Two thin plastic shells form the top of an overbed table. They need a stiff core that also takes the fixing screws. Quantity: 1,000 a year.

Datum: the centre of the top's plan, at the lower shell's inner floor.

- Lower shell: its flat floor is 877 x 377 mm overall, with corners of about 63 mm radius. The long edge at -y bows out at 8,990 mm radius, the one at +y is hollowed at 3,010 mm, and both ends lean in by 4 degrees toward +y. A 3 mm corner radius joins the floor to the wall. The shell may vary by 2.2 mm at an end.
- Upper shell: glued on, 12 mm above the floor. The lower shell can settle a little to suit.
- Six M6 screws come from below at x = -320, 0 and 320, y = +/-110, and reach 7.9 mm above the floor. Nothing may show on top.

A hand presses with 200 N on the long edge, 184 mm from the centreline. A further case is 88 N at x = 434. Some damp may get in.

Plywood 12 mm thick fills the gap and is light, stiff and cheap to cut to this outline on a router, with no tool to pay for.

The outline follows the shell's edges at 869 x 369 mm. That keeps it 4 mm inside the flat floor all round, more than the shell's 2.2 mm variation, so it never rides up on the corner radius.

The hand's load lies 74 mm outside the screws: 200 x 74 = 14.8 Nm. If only 150 mm of the board's length works, the stress is 14,800 / 3,600 = 4 MPa.

Wood threads would strip with refitting, so each screw gets a steel tee nut driven in from above. Its hole is 8 mm, with a seat 20 mm wide and 1.5 deep. The 1.3 mm flange then lies below the glue face, and the upper shell covers it. Edge and holes still need varnish against damp.

The part in CadQuery (millimetres):

```python
"""Tray board."""

from math import asin, cos, degrees, radians, sin, tan
import cadquery as cq

TRAY_L, TRAY_W, TRAY_R = 900, 400, 75
HOLLOW_R, BELLY_R, END_TAPER = 3000, 9000, 4  # the patient's edge is hollow, the other bows out, and the ends lean in
BOARD_T, BOARD_INSET = 12, 15.5  # the plywood core stays 4 clear of the lower shell's corner radius and 7 of its wall
STRAP_PITCH = 320
STRAPS = 3
STRAP_HOLE_PITCH = 220
TEE_HOLE_D, TEE_SEAT_D, TEE_SEAT_DEPTH = 8, 20, 1.5  # sunk below the board's glue face
STRAP_X = [(k - (STRAPS - 1) / 2) * STRAP_PITCH for k in range(STRAPS)]
TRAY_SCREWS = [(x, side * STRAP_HOLE_PITCH / 2) for x in STRAP_X for side in (-1, 1)]


def tray_outline(inset):
    """The tray's plan, set in all round: four round corners, the hollow edge toward the patient and the bowed one opposite."""
    near_x, far_y, radius = TRAY_L / 2 - TRAY_R, TRAY_W / 2 - TRAY_R, TRAY_R - inset
    bow = degrees(asin(near_x / (BELLY_R - TRAY_R)))
    near_y = (BELLY_R - TRAY_R) * (1 - cos(radians(bow))) - far_y
    far_x = near_x - (far_y - near_y) * tan(radians(END_TAPER))
    lean = degrees(asin(far_x / (HOLLOW_R + TRAY_R)))
    hollow_y = far_y + (HOLLOW_R + TRAY_R) * cos(radians(lean)) - (HOLLOW_R + inset)
    belly_y = inset - TRAY_W / 2

    def corner(x, y, start, end):
        """Start, middle and end of a corner arc about (x, y)."""
        return [
            (x + radius * cos(radians(a)), y + radius * sin(radians(a)))
            for a in (start, (start + end) / 2, end)
        ]

    near_right = corner(near_x, near_y, 270 + bow, 360 + END_TAPER)
    far_right = corner(far_x, far_y, END_TAPER, 90 + lean)
    far_left = corner(-far_x, far_y, 90 - lean, 180 - END_TAPER)
    near_left = corner(-near_x, near_y, 180 - END_TAPER, 270 - bow)
    return (
        cq.Workplane("XY")
        .moveTo(*near_right[0])
        .threePointArc(near_right[1], near_right[2])
        .lineTo(*far_right[0])
        .threePointArc(far_right[1], far_right[2])
        .threePointArc((0, hollow_y), far_left[0])
        .threePointArc(far_left[1], far_left[2])
        .lineTo(*near_left[0])
        .threePointArc(near_left[1], near_left[2])
        .threePointArc((0, belly_y), near_right[0])
        .close()
    )


board = (
    tray_outline(BOARD_INSET)
    .extrude(BOARD_T)
    .faces(">Z")
    .workplane(origin=(0, 0, BOARD_T))
    .pushPoints(TRAY_SCREWS)
    .cboreHole(TEE_HOLE_D, TEE_SEAT_D, TEE_SEAT_DEPTH)
)

result = board
```
